Spray liquid has to pass straight down through the hollow axle of a rotor motor, from a bend above to a valve below.

- Upper fitting: push-in for 10 mm tube, 5 mm deep.
- Lower fitting: the same size, 6 mm deep. The bottoms of the two sockets' grip are 172 mm apart.
- Axle bore: 16 mm. The pipe's axis lies 2.6 mm off its middle, and a 3.5 mm cable shares the bore.
- Liquid: water with pesticide, liquid fertiliser or copper fungicide, up to 8 L/min at 1.5 bar.
- The motor vibrates, and nothing supports the pipe between its ends.
- 60,000 a year.

The fittings fix the outside at 10 mm and the length at 172 mm; material and wall remain to choose. Hose would sag against the cable and the bore, with only 0.4 mm free on the near side, so the pipe has to be stiff. Copper and fertiliser attack aluminium. Stainless 316 tube resists them and gives the push-in seals a hard, smooth surface.

The wall is 0.5 mm. Pressure stresses it by only 0.15 × 4.5 / 0.5 = 1.4 MPa, and it leaves a 9 mm bore, where 8 L/min flows at 2.1 m/s. On the far side of the axle 5.6 mm stays free for the 3.5 mm cable.

It is sawn from stock tube and passivated, with no bends or threads. The ends must be deburred, or they cut the seals as they go in.

The model, in OpenSCAD:

```openscad
// Down pipe.

$fn = 96;

eps = 0.01;

HOSE_D = 10;
WALL = 0.5;
PIPE_TOP = -44;
VALVE_TOP = -210;
PIPE_BOTTOM = VALVE_TOP - 6;

module down_pipe() {
    translate([0, 0, PIPE_BOTTOM])
        difference() {
            cylinder(h = PIPE_TOP - PIPE_BOTTOM, d = HOSE_D);
            translate([0, 0, -eps])
                cylinder(h = PIPE_TOP - PIPE_BOTTOM + 2 * eps, d = HOSE_D - 2 * WALL);
        }
}

down_pipe();
```
